Seven equal blades on a steel cup move at least 750 m³/h through a cabinet fan. The cup is 108 mm across and 71 mm long, and turns at up to 2,600 rpm. Around it lies a fixed bore that narrows to 254 mm, and the tips need 2 mm of clearance. Measured from the cup's inlet face, fixed struts cross the air 76 mm back. Each blade is joined to the cup's outside by its root alone, and must carry its own centrifugal force there. The air is filtered room air, and 140,000 blades are needed a year.

Sheet steel suits both the number and the joint: DC01, 1.2 mm thick, is blanked, pressed, trimmed and welded to the cup.

The blade is part of one cylinder of 110 mm radius, so the press tool has a simple curved face. The cylinder's axis is skewed, which gives twist as well as camber. The blade stands at about 40° at the root and 23° at the tip, because the tip moves more than twice as fast through the same air stream.

The root is cut to the cup's 54 mm radius, and the tip to 125 mm. The blade widens outward, and its two outer corners have 10 mm rounds.

It weighs about 47.5 g, centred near 91 mm radius. At 2,600 rpm that pulls with 0.0475 x 0.091 x 272² = 320 N. Over a root about 49 mm long, this is about 5.5 MPa in direct pull; bending comes on top and is to be tested.

The model, in CadQuery:

```python
"""Blade. The origin lies on the fan's axis, 40 mm behind the cup's inlet face; z runs along the air flow."""

import math

import cadquery as cq

FAN = 280
CUP_D = 108
IMPELLER_D = 250
BLADE_T = 1.2
BLADE_AT = 34  # half the height to which the plan is extruded
BLADE_R, BLADE_PITCH, BLADE_CAMBER, BLADE_SKEW = 88, 31, 110, 33
BLADE_PLAN = [(40, -15), (IMPELLER_D / 2, -48), (IMPELLER_D / 2, 40), (40, 14)]


def blade_form(radius):
    """The blade lies on a cylinder whose skewed axis gives both camber and twist: about 40 degrees at the root, 23 at the tip."""
    place = cq.Location((BLADE_R, 0, 0), (1, 0, 0), BLADE_PITCH) * cq.Location((0, 0, 0), (0, 0, 1), BLADE_SKEW)
    form = cq.Workplane("YZ", origin=(0, 0, BLADE_CAMBER)).cylinder(2 * FAN, radius)
    return cq.Workplane(obj=form.val().moved(place))


def edge_at(start, end, radius):
    """Where the plan's edge from start to end crosses the circle of this radius about the hub."""
    dx, dy = end[0] - start[0], end[1] - start[1]
    a = dx**2 + dy**2
    b = start[0] * dx + start[1] * dy
    c = start[0] ** 2 + start[1] ** 2 - radius**2
    t = (-b + math.sqrt(b**2 - a * c)) / a
    return (start[0] + t * dx, start[1] + t * dy)


root_a, tip_a, tip_b, root_b = BLADE_PLAN

blade = (
    cq.Workplane("XY", origin=(0, 0, -BLADE_AT))
    .moveTo(*edge_at(root_a, tip_a, CUP_D / 2))
    .lineTo(*edge_at(root_a, tip_a, IMPELLER_D / 2))
    .threePointArc((IMPELLER_D / 2, 0), edge_at(root_b, tip_b, IMPELLER_D / 2))
    .lineTo(*edge_at(root_b, tip_b, CUP_D / 2))
    .threePointArc((CUP_D / 2, 0), edge_at(root_a, tip_a, CUP_D / 2))
    .close()
    .extrude(2 * BLADE_AT)
    .edges("|Z")
    .filter(lambda e: e.Center().x > BLADE_R)
    .fillet(10)
    .intersect(blade_form(BLADE_CAMBER + BLADE_T))
    .cut(blade_form(BLADE_CAMBER))
)

result = blade
```
